- Encloses the soldered circuit of a mains bridge rectifier, insulates it and passes its 21 W to an earthed heat sink.
- Datum: x from the middle of the lead row, y up, z forward from the lead axes.
- Leads: four 1.25 mm wires at x ±2.54 and ±7.62, leaving downwards. Their heads, 2.2 mm across at y 1.8 to 2.3, are the foremost copper. Plus is at +7.62 and must be recognisable from the front.
- Copper plates: rear faces at z −3.7, within x ±10.5 and y 1.2 to 16.1. Their plus-side top corner is cut from (10.5, 13.0) to (6.7, 16.1). A window spans x ±3.1, y 5.6 to 13.8.
- Sink face at z −4.7, up to 90 °C. One M3.5 screw, y 9.7 ± 1, pulls 800 N under an 8 mm washer.
- Insulation test: 1250 V AC to sink and screw.
- The board lies below; washing water must get underneath.
- Room: 26 mm wide, 8 mm deep, 21 mm above the board. UL 94 V-0.
- 2,000,000 a year.

Heat and insulation pull against each other in the wall behind the copper. I make it 1.0 mm, in silica-filled epoxy of 2.3 W/m K. The 1250 V test peaks at 1770 V, or 1.9 kV/mm at the 0.95 mm left over eight sunken pin marks, against a strength of about 15.

Transfer moulding under vacuum lets the resin flow round the finished circuit and fill the gaps. The block is 23.2 × 17.3 × 6.8 mm with 1° of draft.

The screw slot is 3.7 × 5.8 mm at the lead row and widens towards both faces, so a core can pull each way. It gives an M3.5 screw 1.15 mm up or down and keeps about 1.1 mm of resin to the copper window.

Curved feet at both ends hold the middle of the underside about 1.6 mm off the board. The 4.5 × 3.6 mm cut corner marks plus and follows the cut in the copper, 1.2 mm outside it.

CAD program (build123d, mm):

```python
"""Body."""

from math import atan2, cos, tan
from build123d import *

WIDTH, HEIGHT, THICK = 23.2, 17.3, 6.8
FRONT = 2.1  # lead row to the marked face, 1.7 to 2.3 on the KBU outline
BACK = THICK - FRONT  # lead row to the face that sits on the heat sink
CUT_X, CUT_Y = 4.5, 3.6  # cut corner over the plus lead
FOOT_X, FOOT_DROP, FOOT_R, TOE_R = 6.9, 1.7, 12, 0.6
SLOT_W, SLOT_L, SLOT_Y = 3.7, 5.8, 9.7  # KBU slot for a No. 6 or M3.5 heat sink screw
EDGE_R = 0.3
DRAFT = 1  # the rim from the back face, the underside and the slot both ways from the lead row
WALL = 1.2  # resin above and below the plates and round the slot
BACK_WALL = 1  # resin between the plates and the heat sink, which most of the heat crosses
LEAD_D = 1.25  # bare wire; the KBU outline's 1.2 to 1.3 holds over the tin
LEAD_OUT, PLUS_EXTRA = 25, 4.5
PITCH = 5.08
LEAD_X = [(i - 1.5) * PITCH for i in range(4)]
HEAD_D, HEAD_H, HEAD_R, NECK_R = 2.2, 0.5, 0.15, 0.1  # flat head that anchors a lead
PLATE_T, PLATE_BEND_R, CORNER_R = 0.6, 0.5, 0.4
GAP, BAR = 0.8, 2  # resin between two plates; narrowest copper
FORK_W, PRONG = 1.5, 0.9  # the prongs stand this far past the lead's axis
FORK_Z = BACK - BACK_WALL
FLANGE_Z = FORK_Z + PRONG
SEAT_Y = WALL + PLATE_T  # where a lead's head bears
ROOT_Y = SEAT_Y + PLATE_BEND_R  # where a flange's bend starts
TOP_Y = HEIGHT - WALL
OUTER_X, CLEAR_X, CLEAR_R = 10.5, 3.1, 2  # the frame's sides; its window round the slot
CLEAR_LOW, CLEAR_HIGH = SLOT_Y - SLOT_L / 2 - WALL, SLOT_Y + SLOT_L / 2 + WALL
MIDDLE_X, STEM_X = GAP / 2, CLEAR_X + BAR  # edges of the AC flanges
INNER_X = STEM_X + GAP  # inner edge of the outer flanges
PAD_X = OUTER_X - BAR - GAP  # outer edge of the AC pads
PAD = PAD_X - CLEAR_X  # width of a chip's pad
PAD_A_LOW, PAD_A_HIGH = 4, 9.6
CUT_ANGLE = atan2(CUT_Y, CUT_X)
CUT_LOW = HEIGHT - CUT_Y + (WIDTH / 2 - OUTER_X) * tan(CUT_ANGLE) - WALL / cos(CUT_ANGLE)
CUT_TOP_X = OUTER_X - (TOP_Y - CUT_LOW) / tan(CUT_ANGLE)
MINUS_OUTLINE = [
    (-INNER_X, ROOT_Y), (-INNER_X, PAD_A_LOW - GAP), (BAR - OUTER_X, PAD_A_LOW - GAP),
    (BAR - OUTER_X, TOP_Y), (-OUTER_X, TOP_Y), (-OUTER_X, ROOT_Y)]
LEFT_AC_OUTLINE = [
    (-MIDDLE_X, ROOT_Y), (-MIDDLE_X, CLEAR_LOW), (-CLEAR_X, CLEAR_LOW, CLEAR_R), (-CLEAR_X, PAD_A_HIGH),
    (-PAD_X, PAD_A_HIGH), (-PAD_X, PAD_A_LOW), (-STEM_X, PAD_A_LOW), (-STEM_X, ROOT_Y)]
RIGHT_AC_OUTLINE = [
    (STEM_X, ROOT_Y), (STEM_X, TOP_Y), (-PAD_X, TOP_Y), (-PAD_X, PAD_A_HIGH + GAP), (-CLEAR_X, PAD_A_HIGH + GAP),
    (-CLEAR_X, CLEAR_HIGH, CLEAR_R), (CLEAR_X, CLEAR_HIGH, CLEAR_R), (CLEAR_X, CLEAR_LOW, CLEAR_R),
    (MIDDLE_X, CLEAR_LOW), (MIDDLE_X, ROOT_Y)]
PLUS_OUTLINE = [(OUTER_X, ROOT_Y), (OUTER_X, CUT_LOW), (CUT_TOP_X, TOP_Y), (INNER_X, TOP_Y), (INNER_X, ROOT_Y)]
COLUMN_X = MINUS_X, AC_X, LAND_X, PLUS_X = BAR / 2 - OUTER_X, PAD / 2 - PAD_X, CLEAR_X + BAR / 2, OUTER_X - PAD / 2
CHIP, CHIP_T, ANODE, GROOVE = 3.3, 0.3, 2.6, 0.1
CHIP_C_Y, CHIP_D_Y = 4.4, 10.7
PLUS_MIDDLE_Y = (CHIP_C_Y + CHIP_D_Y) / 2
CHIP_AT = [(AC_X, PAD_A_LOW + PAD / 2), (AC_X, PAD_A_HIGH + GAP + PAD / 2), (PLUS_X, CHIP_C_Y), (PLUS_X, CHIP_D_Y)]
CLIP_T, CLIP_W, CLIP_BEND_R, CLIP_FOOT, CLIP_ARCH = 0.3, 2.2, 0.3, 1.2, 1.9
ANODE_FOOT, BOSS_D, BOSS_H = 2.4, 1.2, 0.25  # a boss stands the foot and its solder off the chip's glassed rim
SHORT_SPAN = AC_X - MINUS_X
LONG_SPAN = PLUS_X - LEAD_X[1]  # bridges the right AC plate
PIN_INSET, PLUS_PIN = 0.6, (7, 14.6)
PIN_AT = [*[(x, PAD_A_HIGH - PIN_INSET) for x in (MINUS_X, AC_X)], *[(x, PLUS_MIDDLE_Y) for x in (LAND_X, PLUS_X)],
          *[(x, TOP_Y - PIN_INSET) for x in (MINUS_X, AC_X, LAND_X)], PLUS_PIN]
MARK_D, MARK_DEPTH = 2, 0.05  # the back pins leave sunken marks, so that nothing stands proud on the heat sink
PLATE_PLACE = Location((0, 0, -FORK_Z))
CHIP_PLACES = [PLATE_PLACE * Location((x, y, PLATE_T)) for x, y in CHIP_AT]
SHORT_CLIP_PLACES, LONG_CLIP_PLACE = [CHIP_PLACES[i] for i in (0, 1, 3)], CHIP_PLACES[2]
LEAD_PLACES = [Location((x, SEAT_Y, 0), (-90, 0, 0)) for x in LEAD_X]


def plate(outline, lead_x):
    """A flat copper plate with a forked flange along its lower edge."""
    (right, _), (left, _) = outline[0], outline[-1]
    with BuildPart() as part:
        with BuildSketch() as flat:
            Polygon(*[corner[:2] for corner in outline], align=None)
            for x, y, *radius in outline[1:-1]:
                fillet(flat.vertices().sort_by_distance((x, y, 0))[0], radius[0] if radius else CORNER_R)
        extrude(amount=PLATE_T)
        with BuildSketch(Plane.YZ.offset(left)):
            with BuildLine():
                middle = SEAT_Y - PLATE_T / 2
                FilletPolyline((ROOT_Y + PLATE_T / 2, PLATE_T / 2), (middle, PLATE_T / 2), (middle, FLANGE_Z),
                               radius=PLATE_BEND_R + PLATE_T / 2)
            trace(line_width=PLATE_T)
        extrude(amount=right - left, dir=(1, 0, 0))
        with BuildSketch(Plane.XZ.offset(-SEAT_Y)):
            with Locations((lead_x, FLANGE_Z)):
                SlotCenterToCenter(2 * PRONG, FORK_W, rotation=90)
        extrude(amount=PLATE_T, mode=Mode.SUBTRACT)
        fillet(part.edges().filter_by(Axis.Y).group_by(Axis.Z)[-1], CORNER_R)
    return part.part


def make_minus_plate():
    return plate(MINUS_OUTLINE, LEAD_X[0])


def make_left_ac_plate():
    return plate(LEFT_AC_OUTLINE, LEAD_X[1])


def make_right_ac_plate():
    return plate(RIGHT_AC_OUTLINE, LEAD_X[2])


def make_plus_plate():
    return plate(PLUS_OUTLINE, LEAD_X[3])


def make_lead(out=LEAD_OUT):
    """A headed wire; its origin is under the head."""
    with BuildPart() as part:
        Cylinder(HEAD_D / 2, HEAD_H, align=(Align.CENTER, Align.CENTER, Align.MIN))
        fillet(part.edges().filter_by(GeomType.CIRCLE), HEAD_R)
        Cylinder(LEAD_D / 2, SEAT_Y + out, align=(Align.CENTER, Align.CENTER, Align.MAX))
        fillet(part.edges().filter_by(GeomType.CIRCLE).filter_by_position(Axis.Z, 0, 0).sort_by(SortBy.RADIUS)[0], NECK_R)
    return part.part


def make_plus_lead():
    return make_lead(LEAD_OUT + PLUS_EXTRA)


def make_diode_chip():
    # The groove round the anode is drawn without its glass
    with BuildPart() as part:
        with BuildSketch():
            Rectangle(CHIP, CHIP)
        extrude(amount=CHIP_T - GROOVE)
        with BuildSketch():
            Rectangle(ANODE, ANODE)
        extrude(amount=CHIP_T)
    return part.part


def clip_path(span):
    """The middle of the strip, from the land's foot to the anode's; the origin is under the chip."""
    land_leg, anode_leg = (foot / 2 + CLIP_BEND_R + CLIP_T / 2 for foot in (CLIP_FOOT, ANODE_FOOT))
    land, anode, crown = (z + CLIP_T / 2 for z in (0, CHIP_T + BOSS_H, CLIP_ARCH))
    return [(-span - CLIP_FOOT / 2, land), (land_leg - span, land), (land_leg - span, crown),
            (-anode_leg, crown), (-anode_leg, anode), (ANODE_FOOT / 2, anode)]


def make_short_clip(span=SHORT_SPAN):
    with BuildPart() as part:
        with BuildSketch(Plane.XZ):
            with BuildLine():
                FilletPolyline(*clip_path(span), radius=CLIP_BEND_R + CLIP_T / 2)
            trace(line_width=CLIP_T)
        extrude(amount=CLIP_W / 2, both=True)
        for z, mode in ((CHIP_T, Mode.ADD), (CHIP_T + CLIP_T, Mode.SUBTRACT)):  # the boss and its hollow
            with Locations((0, 0, z + BOSS_H / 2)):
                Cone(BOSS_D / 2, BOSS_D / 2 + BOSS_H, BOSS_H, mode=mode)
    return part.part


def make_long_clip():
    return make_short_clip(LONG_SPAN)


def bridge():
    """The soldered circuit that the body is moulded round."""
    with BuildPart() as part:
        with Locations(PLATE_PLACE):
            add([make_minus_plate(), make_left_ac_plate(), make_right_ac_plate(), make_plus_plate()])
        with Locations(*CHIP_PLACES):
            add(make_diode_chip())
        with Locations(*SHORT_CLIP_PLACES):
            add(make_short_clip())
        with Locations(LONG_CLIP_PLACE):
            add(make_long_clip())
        with Locations(*LEAD_PLACES[:3]):
            add(make_lead())
        with Locations(LEAD_PLACES[3]):
            add(make_plus_lead())
        with BuildSketch(Plane.XZ.offset(-SEAT_Y)):  # solder fills the forks
            with Locations(*[(x, 0) for x in LEAD_X]):
                Rectangle(FORK_W + 2 * CORNER_R, 2 * PRONG)
        extrude(amount=PLATE_T)
    return part.part


def envelope():
    """The outside of the body."""
    side, below = WIDTH / 2, -2 * FOOT_DROP
    with BuildSketch() as openings:  # the room between the feet, and the slot
        with BuildLine():
            Polyline((side, -FOOT_DROP), (side, below), (-side, below), (-side, -FOOT_DROP))
            RadiusArc((-side, -FOOT_DROP), (-FOOT_X, 0), -FOOT_R)
            Line((-FOOT_X, 0), (FOOT_X, 0))
            RadiusArc((FOOT_X, 0), (side, -FOOT_DROP), -FOOT_R)
        make_face()
        with Locations((0, SLOT_Y)):
            SlotOverall(SLOT_L, SLOT_W, rotation=90)
    with BuildPart() as part:
        with BuildSketch(Plane.XY.offset(-BACK)):
            Polygon((side, below), (side, HEIGHT - CUT_Y), (side - CUT_X, HEIGHT), (-side, HEIGHT), (-side, below), align=None)
        extrude(amount=THICK, taper=DRAFT)
        for face in openings.faces():
            for depth in (FRONT, -BACK):
                with BuildPart(mode=Mode.SUBTRACT) as core:
                    extrude(face, amount=depth, dir=(0, 0, 1))
                    draft(core.faces().filter_by(Axis.Z, reverse=True), Plane.XY, -DRAFT if depth > 0 else DRAFT)
        fillet([edge for edge in part.edges() if edge.bounding_box().max.Y < -FOOT_DROP / 2], TOE_R)
        fillet(part.faces().sort_by(Axis.Z)[-1].edges(), EDGE_R)
        with Locations(*[(x, y, -BACK) for x, y in PIN_AT]):
            Cylinder(MARK_D / 2, 2 * MARK_DEPTH, mode=Mode.SUBTRACT)
    return part.part


with BuildPart() as part:
    add(envelope())
    add(bridge(), mode=Mode.SUBTRACT)

result = part.part
```
